Closing the back of an enclosed servo motor, this bracket carries the neighbours below. Origin: frame's rear face on the axis; z rearward, y up, x right from behind; mm.
- Frame: spigot 123.8, swelling to 124, 5 long, O-ring 123.5 × 1.5; M6 at (58, 35) and every 90°; 3 dowel at (59.7, 29.3), drifting 0.1
- Brake: 107.6 across, z 16–53, spigot 49.96 × 1.5 behind; four M4 at radius 32.6 and 3 dowel at 39.8, on 45°; 21 N m
- Sleeve: 50.07 across, z 54.7–70, for a 47 bearing fitted from behind; 219 N
- Bearing cap: z 71.2, M3 at (0, ±31.5)
- Encoder: z 75.5, M3 at (±31.5, 0)
- Cover: z 60, bore 74, four M3 at radius 48.5, 45°
- Power receptacle: y 81, z 18.5, M3 27 square; leads run down inside to a phase plug, 17 × 6.3, put in from above at x 0, z 13
- Earth: lug under an M4 × 8 on bare metal, facing up at x −9.8, y 60.5, z 51.8; its lead comes from the power receptacle
- Lid: 44 × 22.5, y 70.7, z 48.25, M3 37.4 × 15.5; carries the brake's receptacle, whose leads run down to a plug put in from above at x 7, z 44
- IP65, 100 °C; 20,000 yearly

Many seats at different heights, a sealed box and 20,000 a year point to die casting in A380, with 0.6 mm left on the faces to be machined. Box and barrel are one piece, so there is no seam between them to seal. A slide forms the box's pockets from above, and two 3 mm gutters core out its thick shoulders.

One 50 mm bore centres the brake's spigot and holds the sleeve 0.07 tight. The sleeve enters from the front and stops on a 48 mm lip, through which the 47 mm bearing still passes from behind. The frame's socket is 124 mm with a closed groove of 126.2 for the O-ring. The dowel hole is 3.4 mm, which takes up the dowel's drift.

The cover's tapped holes are blind, so they open no path inward. Lugs 9 mm thick lie under the M6 heads, with open lanes behind them for the tool. Level fins, 2.6 mm thick at 6 mm pitch, shed the brake's heat.

CAD program (FreeCAD, mm):

```python
"""Rear bracket."""

import math
import FreeCAD as App
import Part
from FreeCAD import Vector

STOCK = 0.6  # left on cast faces that are machined
DRAFT = 1
CORE_DRAFT = 2
LEAD_IN = 0.5
EDGE_R = 1.2
PITCH = {2.5: 0.45, 3: 0.5, 4: 0.7, 5: 0.8, 6: 1}
CLEAR = {2.5: 2.9, 3: 3.4, 4: 4.5, 6: 6.6, 8: 9}
ORING_GROOVE = 2
FLANGE = 130
COLLAR_D = 129
RIB_FROM = 26.5
RIB_TO = 40.5
PLAIN_RIB_TO = 39.5  # the M5 screws that jack the motor's front flange off its seat pass beside it
FRAME_SCREW = (58, 35)
SPIGOT_D = 124
SPIGOT_L = 5
SOCKET_DEPTH = SPIGOT_L + 0.2
FRAME_GROOVE_D = 126.2
FRAME_GROOVE_IN = 1.3
DOWEL_HOLE = 3.2
FRAME_DOWEL, FRAME_DOWEL_L, FRAME_DOWEL_IN = (59.7, 29.3), 12, 6  # clocks the rear bracket
FRAME_DOWEL_HOLE = 3.4  # the frame swells when it is shrunk onto the stator, which moves this dowel outward
REAR_L = 60
REAR_PARTING = 1
REAR_PLATE_T, REAR_LUG_T = 5, 9
BARREL_L = 34
FINNED_D = 120
FIN_PITCH, FIN_T, FIN_ROWS, FIN_TIP_D, FIN_ROOT = 6, 2.6, 14, 127.6, 0.8
LANE_CORNER, LANE_W, LANE_ANGLE = (52, 28.5), 16, 31  # the ways of the frame screws
BOX_W, BOX_H = 46, 72.3
TOWER_W, TOWER_L, TOWER_H = 36, 35, 81
GUTTER_X, GUTTER_W, GUTTER_DEPTH = 19.5, 3, 10  # cores out the box's shoulders
TOWER_MID = REAR_PARTING + TOWER_L / 2
TOWER_POCKET, TOWER_POCKET_MID, TOWER_FLOOR = (29, 29), TOWER_MID + 0.5, 64
WINDOW, WINDOW_MID = (26.5, 25.5), TOWER_MID + 1  # the phase plug goes in through it
EARTH_SCREW = (-9.8, 51.8)
EARTH_H = 60.5
EARTH_PAD_R, EARTH_SPOT_D = 4.5, 9.525  # the spot face is masked and stays bare
WAY_W, WAY_TO = 34.5, 41  # the earth lead passes here from the tower to the lid's pocket
LID_SEAT = 70.7
LID_L = 22.5
LID_MID = 48.25
LID_SCREWS = (37.4, 15.5)
LID_POCKET = (30.5, 19)
LID_POCKET_MID = 47.8
BOX_TAP = 8
REAR_ROOM_D, BAY_D, REAR_WALL_AT = 112, 119.6, 56
BRAKE_SEAT, BRAKE_PAD_W, BRAKE_SCREW_R = 53, 9, 32.6
BRAKE_DOWEL_R = 39.8
BRAKE_DOWEL_OUT = 3
REAR_BEARING = (20, 47, 14)  # 6204
REAR_BEARING_IN = 55
SLEEVE_D = 50
SLEEVE_IN = 54.7
SLEEVE_L = 15.3
WAVE_HIGH = 2.2
REAR_LIP, REAR_LIP_D, REAR_BOSS_D = SLEEVE_IN + SLEEVE_L, 48, 56.4  # the lip stops the sleeve and lets the bearing pass
CAP_SEAT, CAP_SEAT_D, CAP_LANE = REAR_BEARING_IN + REAR_BEARING[2] + WAVE_HIGH, 56, 12.7
CAP_TAP = 5.5
COVER_SEAT_D, COVER_PILOT_D, COVER_PILOT_H, COVER_PLAY = 108, 74, 2.5, 0.08
POST_R, POST_D, POST_TIP_D, POST_TOP, POST_TAP = 31.5, 8, 6.6, 75.5, 7
MOUNT_POSTS, CAP_POSTS = (0, 180), (90, 270)  # the tall pair carries the encoder's mount, the low pair the bearing's cap
COVER_SCREW_R = 48.5
COVER_TAP = 4.8
POWER_SCREWS = 27
FIELD_D = 107
QUARTERS = (0, 90, 180, 270)
DIAGONALS = (45, 135, 225, 315)


def turned(point, angle):
    c, s = math.cos(math.radians(angle)), math.sin(math.radians(angle))
    return (point[0] * c - point[1] * s, point[0] * s + point[1] * c, *point[2:])


def around(radius, angles):
    return [turned((radius, 0), angle) for angle in angles]


def corners(width, length):
    return [(x * width / 2, y * length / 2) for x, y in ((-1, -1), (1, -1), (1, 1), (-1, 1))]


def rounded(width, length, radius):
    return [(x, y, radius) for x, y in corners(width, length)]


FRAME_SCREWS = [turned(FRAME_SCREW, angle) for angle in QUARTERS]
BRAKE_DOWEL = turned((BRAKE_DOWEL_R, 0), DIAGONALS[0])


def level(z):
    """The plane across the shaft at z, facing the rear."""
    return App.Placement(Vector(0, 0, z), App.Rotation())


def forward(z):
    """The plane across the shaft at z, facing the front; y stays upward."""
    return App.Placement(Vector(0, 0, z), App.Rotation(Vector(0, 1, 0), 180))


def roof(height, x=0, z=0):
    """The plane of a seat on top of the motor, facing up; its y points to the front."""
    return App.Placement(Vector(x, height, z), App.Rotation(Vector(1, 0, 0), -90))


def slope(depth, angle=DRAFT):
    return depth * math.tan(math.radians(angle))


def flat(point):
    return Vector(point[0], point[1], 0)


def outline(points):
    """A wire through corners (x, y), or (x, y, radius) where they are rounded."""
    count = len(points)
    bends = []
    for i, point in enumerate(points):
        corner = flat(point)
        if len(point) == 2:
            bends.append((corner, None, corner))
            continue
        radius = point[2]
        u = (flat(points[i - 1]) - corner).normalize()
        v = (flat(points[(i + 1) % count]) - corner).normalize()
        half = u.getAngle(v) / 2
        reach = radius / math.tan(half)
        middle = corner + (u + v).normalize() * (radius / math.sin(half) - radius)
        bends.append((corner + u * reach, middle, corner + v * reach))
    edges = []
    for i, (start, middle, end) in enumerate(bends):
        if middle is not None:
            edges.append(Part.Arc(start, middle, end).toShape())
        following = bends[(i + 1) % count][0]
        if end.distanceToPoint(following) > 1e-6:
            edges.append(Part.LineSegment(end, following).toShape())
    return Part.Wire(edges)


def inset(points, depth):
    """The corners of a convex counter-clockwise outline, moved inward with their radii."""
    moved = []
    for i, point in enumerate(points):
        corner = flat(point)
        u = (corner - flat(points[i - 1])).normalize()
        v = (flat(points[(i + 1) % len(points)]) - corner).normalize()
        m, n = Vector(-u.y, u.x, 0), Vector(-v.y, v.x, 0)
        spot = corner + (m + n) * (depth / (1 + m.dot(n)))
        moved.append((spot.x, spot.y, *[radius - depth for radius in point[2:]]))
    return moved


def tapered(points, height, plane, taper=DRAFT):
    """A block on a convex outline in the plane, narrowing away from it."""
    far = outline(inset(points, slope(abs(height), taper)))
    far.translate(Vector(0, 0, height))
    return Part.makeLoft([outline(points), far], True, True).transformed(plane.toMatrix())


def revolved(*points):
    """A half section through (r, z), revolved about the shaft."""
    section = outline(points)
    section.rotate(Vector(0, 0, 0), Vector(1, 0, 0), 90)
    return Part.Face(section).revolve(Vector(0, 0, 0), Vector(0, 0, 1), 360)


def drill_depth(thread, depth):
    """How far the tap drill's full diameter goes under a thread of that depth."""
    return depth + 2 * PITCH[thread]


def tapped(thread, depth):
    """A blind tapped hole down from z = 0, with its drill's point."""
    core, floor = (thread - PITCH[thread]) / 2, drill_depth(thread, depth)
    return revolved((0, 0), (thread / 2, 0), (thread / 2, -depth), (core, -depth), (core, -floor), (0, -floor - slope(core, 20)))


def drilled(diameter, depth):
    """A plain hole down from z = 0."""
    return Part.makeCylinder(diameter / 2, depth, Vector(0, 0, -depth))


def holes(hole, plane, points):
    return [hole.transformed((plane * App.Placement(Vector(x, y, 0), App.Rotation())).toMatrix()) for x, y in points]


def seen_from_front(points):
    return [(-x, y) for x, y in points]


def lug(angle, low, high):
    """The corners of a lug at the flange's edge, from low to high along its side."""
    return [turned(p, angle) for p in ((46, low), (FLANGE / 2, low, 1), (FLANGE / 2, high, 1), (46, high))]


def spigot_socket(face, way):
    """The section that takes the frame's spigot, with the O-ring's groove; way is the side on which the metal lies."""
    r, groove, near, far = SPIGOT_D / 2, FRAME_GROOVE_D / 2, FRAME_GROOVE_IN, FRAME_GROOVE_IN + ORING_GROOVE
    depths = ((54, -1), (54, SOCKET_DEPTH), (r, SOCKET_DEPTH), (r, far), (groove, far), (groove, near), (r, near), (r, LEAD_IN), (r + LEAD_IN, 0), (90, 0), (90, -1))
    return revolved(*[(radius, face + way * depth) for radius, depth in depths])


def box_block(foot, width, height, length):
    """A block of the terminal box, with the edges of its front rounded."""
    block = tapered([(-foot / 2, 50), (foot / 2, 50), (width / 2, height, 1.5), (-width / 2, height, 1.5)], length, level(REAR_PARTING))
    front = [e for e in block.Edges if e.CenterOfMass.z < REAR_PARTING + 0.01 and e.CenterOfMass.y > 50.01]
    return block.makeFillet(EDGE_R, front)


def fin_foot(root, edge, side, shift):
    """The fillet from a fin's edge to the root, as three points; side is the way from the fin to the gap."""
    y = edge + side * FIN_ROOT
    centre = Vector(math.sqrt((root + FIN_ROOT) ** 2 - y ** 2), y, 0)
    outward, up, radius = Vector(centre).normalize(), Vector(0, side, 0), FIN_ROOT + shift
    return [centre - up * radius, centre - (outward + up).normalize() * radius, centre - outward * radius]


def fin_gap(root, end, low, high=None):
    """The gap between two fins on the right; without high, the one over the topmost fins."""
    wires = []
    for z, shift in ((BARREL_L, 0), (end, slope(end - BARREL_L))):
        a = fin_foot(root, low, 1, shift)
        if high is None:
            b = [Vector(-p.x, p.y, 0) for p in a]
            outer = [Vector(-70, b[0].y, 0), Vector(-70, 70, 0), Vector(70, 70, 0), Vector(70, a[0].y, 0)]
        else:
            b = fin_foot(root, high, -1, shift)
            outer = [Vector(70, b[0].y, 0), Vector(70, a[0].y, 0)]
        middle = (a[2] + b[2]).normalize() * (root - shift)
        arcs = [Part.Arc(*a), Part.Arc(a[2], middle, b[2]), Part.Arc(b[2], b[1], b[0])]
        wire = Part.Wire([arc.toShape() for arc in arcs] + Part.makePolygon([b[0]] + outer + [a[0]]).Edges)
        wire.translate(Vector(0, 0, z))
        wires.append(wire)
    return Part.makeLoft(wires, True, True)


def finned_end(root, end):
    """Level fins on both flanks, behind the barrel."""
    length = end - BARREL_L
    rows = [FIN_PITCH * (i - (FIN_ROWS - 1) / 2) for i in range(FIN_ROWS)]
    fins = [y for y in rows if abs(y - 5.5 * FIN_PITCH) > 0.1]  # no fin in a lane
    gaps = [fin_gap(root, end, low + FIN_T / 2, high - FIN_T / 2) for low, high in zip(fins, fins[1:])]
    gaps.append(fin_gap(root, end, fins[-1] + FIN_T / 2))
    gaps += [gap.rotated(Vector(0, 0, 0), Vector(0, 0, 1), 180) for gap in gaps]
    return Part.makeCone(FIN_TIP_D / 2, FIN_TIP_D / 2 - slope(length), length, Vector(0, 0, BARREL_L)).cut(gaps)


def rear_bracket_outside():
    end, boss_top, root = REAR_L - 0.5, CAP_SEAT + STOCK, FINNED_D / 2 - slope(BARREL_L)
    screw_lugs = [lug(angle, RIB_FROM, RIB_TO) for angle in QUARTERS]
    plate = [lug(angle, -PLAIN_RIB_TO, RIB_FROM + 3) for angle in (0, 180, 270)] + [lug(90, -PLAIN_RIB_TO, -RIB_FROM)]

    barrel = BARREL_L - REAR_PARTING
    collar = Part.makeCone(COLLAR_D / 2, COLLAR_D / 2 - slope(barrel), barrel, Vector(0, 0, REAR_PARTING))
    lane = [(LANE_CORNER[0] + LANE_W / 2 + x, LANE_CORNER[1] + LANE_W / 2 + y, r) for x, y, r in rounded(LANE_W, LANE_W, 2.5)]
    lanes = [[turned(p, angle) for p in lane] for angle in QUARTERS]
    lanes.append([(x - BOX_W / 2 - 3, y + FLANGE / 2 - 5) for x, y in corners(16, 16)])
    for points in lanes:
        collar = collar.cut(tapered(points, REAR_LUG_T - BARREL_L, level(BARREL_L)))

    parts = [revolved((0, REAR_PARTING), (FINNED_D / 2, REAR_PARTING), (root, BARREL_L), (COVER_SEAT_D / 2, BARREL_L), (COVER_SEAT_D / 2, end),
                      (COVER_SEAT_D / 2 - 0.5, REAR_L + STOCK), (COVER_PILOT_D / 2 + STOCK + 0.1, REAR_L + STOCK), (COVER_PILOT_D / 2 + STOCK, REAR_L + COVER_PILOT_H), (REAR_BOSS_D / 2, REAR_L + COVER_PILOT_H, 0.8),
                      (REAR_BOSS_D / 2 - 0.4, boss_top), (0, boss_top))]
    parts += [tapered(points, REAR_PLATE_T - REAR_PARTING, level(REAR_PARTING)) for points in plate]
    parts += [tapered(points, REAR_LUG_T - REAR_PARTING, level(REAR_PARTING)) for points in screw_lugs]
    parts.append(Part.makeCylinder(COLLAR_D / 2, REAR_PARTING + STOCK, Vector(0, 0, -STOCK)))
    for points in plate + screw_lugs:
        foot = Part.Face(outline(points)).extrude(Vector(0, 0, REAR_PARTING + STOCK))
        parts.append(foot.translated(Vector(0, 0, -STOCK)))
    parts.append(finned_end(root, end))
    parts.append(box_block(BOX_W, BOX_W, BOX_H, end - REAR_PARTING))
    parts.append(box_block(TOWER_W + 1.2, TOWER_W, TOWER_H + 2 * STOCK, TOWER_L))

    r = POST_D / 2
    post = [(POST_R - POST_D, -r), (POST_R + r, -r, r), (POST_R + r, r, r), (POST_R - POST_D, r)]
    for angle in QUARTERS:
        parts.append(tapered([turned(p, angle) for p in post], boss_top - REAR_L - COVER_PILOT_H, level(REAR_L + COVER_PILOT_H), CORE_DRAFT))
    tip = POST_TOP - CAP_SEAT
    for x, y in around(POST_R, MOUNT_POSTS):
        parts.append(Part.makeCone(POST_TIP_D / 2, POST_TIP_D / 2 - slope(tip, CORE_DRAFT), tip, Vector(x, y, boss_top)))
    return collar.multiFuse(parts).removeSplitter()


def rear_bracket_room():
    """What the core takes out: the brake's room and bays between the lanes."""
    pad, socket = BRAKE_SEAT - STOCK, SPIGOT_D / 2 - STOCK
    room = revolved((0, -STOCK), (socket, -STOCK), (socket - 0.2, SOCKET_DEPTH - STOCK, 0.8), (REAR_ROOM_D / 2, SOCKET_DEPTH - STOCK), (REAR_ROOM_D / 2 - slope(REAR_WALL_AT), REAR_WALL_AT, 1.2),
                    (REAR_BOSS_D / 2 + 0.3, REAR_WALL_AT, 1.5), (REAR_BOSS_D / 2, pad), (0, pad))
    pad_mid, pad_l = (REAR_BOSS_D + REAR_ROOM_D) / 4 - 1, (REAR_ROOM_D - REAR_BOSS_D) / 2 + 3
    for angle in DIAGONALS:
        points = [turned((pad_mid + x, y), angle) for x, y in corners(pad_l, BRAKE_PAD_W)]
        room = room.cut(tapered(points, pad - REAR_WALL_AT - 1, level(REAR_WALL_AT + 1), 5))

    depth, side = BARREL_L - 4 + STOCK, LANE_W / 2
    disc = Part.makeCone(BAY_D / 2, BAY_D / 2 - slope(depth), depth, Vector(0, 0, -STOCK))
    bays = []
    for angle in QUARTERS:
        points = [turned(p, LANE_ANGLE + angle) for p in ((side, side), (70, side), (70, 70), (side, 70))]
        bays.append(disc.common(tapered(points, depth, level(-STOCK))))
    left = -BOX_W / 2 + 5
    bays[0] = bays[0].common(tapered([(left, 0), (70, 0), (70, 70), (left, 70)], depth, level(-STOCK)))

    # the way of the earth lead, under the box
    depth = WAY_TO + STOCK
    disc = Part.makeCone(BAY_D / 2, BAY_D / 2 - slope(depth), depth, Vector(0, 0, -STOCK))
    way = disc.common(tapered([(x, y + BAY_D / 2) for x, y in corners(WAY_W, 20)], depth, level(-STOCK)))
    return room.multiFuse(bays + [way])


def rear_bracket_pockets():
    """What the slide takes out of the terminal box."""
    top, (x, z), rise = TOWER_H + 2, EARTH_SCREW, 9
    tower = tapered(rounded(*TOWER_POCKET, 11), TOWER_FLOOR - top, roof(top, z=TOWER_POCKET_MID), 1.5)
    window = tapered(rounded(*WINDOW, 8.5), -9, roof(TOWER_FLOOR, z=WINDOW_MID), CORE_DRAFT)
    lid = tapered(rounded(*LID_POCKET, 2), -20, roof(BOX_H, z=LID_POCKET_MID), CORE_DRAFT)
    # the earth's pad, in a corner of that pocket
    pad_w = 4 * EARTH_PAD_R + 0.6
    lid = lid.cut(tapered(rounded(pad_w, pad_w, EARTH_PAD_R + 0.3), rise, roof(EARTH_H + STOCK - rise, x - EARTH_PAD_R, z + EARTH_PAD_R), CORE_DRAFT))
    gutters = [tapered(rounded(GUTTER_W, TOWER_L - 3, GUTTER_W / 2), -GUTTER_DEPTH, roof(BOX_H, gutter_x, TOWER_MID + 1), CORE_DRAFT)
               for gutter_x in (-GUTTER_X, GUTTER_X)]
    return tower.multiFuse([window, lid] + gutters)


def rear_bracket_casting():
    return rear_bracket_outside().cut(rear_bracket_room()).cut(rear_bracket_pockets())


seat, pilot, lip = SLEEVE_D / 2, (COVER_PILOT_D - COVER_PLAY) / 2, REAR_LIP_D / 2
pilot_top, brake_room = REAR_L + COVER_PILOT_H, FIELD_D / 2 + 0.7
bracket = rear_bracket_casting()
bracket = bracket.cut(spigot_socket(0, 1))
bracket = bracket.cut(revolved((0, BRAKE_SEAT - 2), (brake_room, BRAKE_SEAT - 2), (brake_room, BRAKE_SEAT), (seat + LEAD_IN, BRAKE_SEAT), (seat, BRAKE_SEAT + LEAD_IN), (seat, REAR_LIP), (lip, REAR_LIP),
                               (lip, POST_TOP), (40, POST_TOP), (40, POST_TOP + 1), (0, POST_TOP + 1)))
bracket = bracket.cut(revolved((pilot - LEAD_IN, pilot_top), (pilot, pilot_top - LEAD_IN), (pilot, REAR_L), (60, REAR_L), (60, pilot_top)))

cap_seat = Part.makeCylinder(CAP_SEAT_D / 2, 2 * STOCK, Vector(0, 0, CAP_SEAT))
cap_lane = Part.makeBox(CAP_LANE, COVER_PILOT_D, 2 * STOCK, Vector(-CAP_LANE / 2, -COVER_PILOT_D / 2, CAP_SEAT))
bracket = bracket.cut(cap_seat.fuse(cap_lane))
bracket = bracket.cut(Part.makeCylinder(EARTH_SPOT_D / 2, 2 * STOCK, Vector(EARTH_SCREW[0], EARTH_H, EARTH_SCREW[1]), Vector(0, 1, 0)))
bracket = bracket.cut(Part.makeBox(BOX_W, 3, TOWER_L + 2, Vector(-BOX_W / 2, TOWER_H, TOWER_MID - TOWER_L / 2 - 1)))
bracket = bracket.cut(Part.makeBox(BOX_W + 2, 3, LID_L + 3, Vector(-BOX_W / 2 - 1, LID_SEAT, LID_MID - LID_L / 2 - 0.5)))

drillings = holes(drilled(CLEAR[6], REAR_LUG_T), level(REAR_LUG_T), FRAME_SCREWS)
drillings += holes(drilled(CLEAR[4], pilot_top - BRAKE_SEAT), level(pilot_top), around(BRAKE_SCREW_R, DIAGONALS))
drillings += holes(tapped(3, COVER_TAP), level(REAR_L), around(COVER_SCREW_R, DIAGONALS))
drillings += holes(tapped(3, POST_TAP), level(POST_TOP), around(POST_R, MOUNT_POSTS))
drillings += holes(tapped(3, CAP_TAP), level(CAP_SEAT), around(POST_R, CAP_POSTS))
drillings += holes(drilled(FRAME_DOWEL_HOLE, FRAME_DOWEL_L - FRAME_DOWEL_IN + 0.5), forward(0), seen_from_front([FRAME_DOWEL]))
drillings += holes(drilled(DOWEL_HOLE, BRAKE_DOWEL_OUT + 0.5), forward(BRAKE_SEAT), seen_from_front([BRAKE_DOWEL]))
drillings += holes(tapped(3, BOX_TAP), roof(TOWER_H, z=TOWER_MID), corners(POWER_SCREWS, POWER_SCREWS))
drillings += holes(tapped(3, BOX_TAP), roof(LID_SEAT, z=LID_MID), corners(*LID_SCREWS))
drillings += holes(drilled(4, 8), roof(EARTH_H, *EARTH_SCREW), [(0, 0)])  # M4
bracket = bracket.cut(drillings)

result = bracket.removeSplitter()
Part.show(result)
```
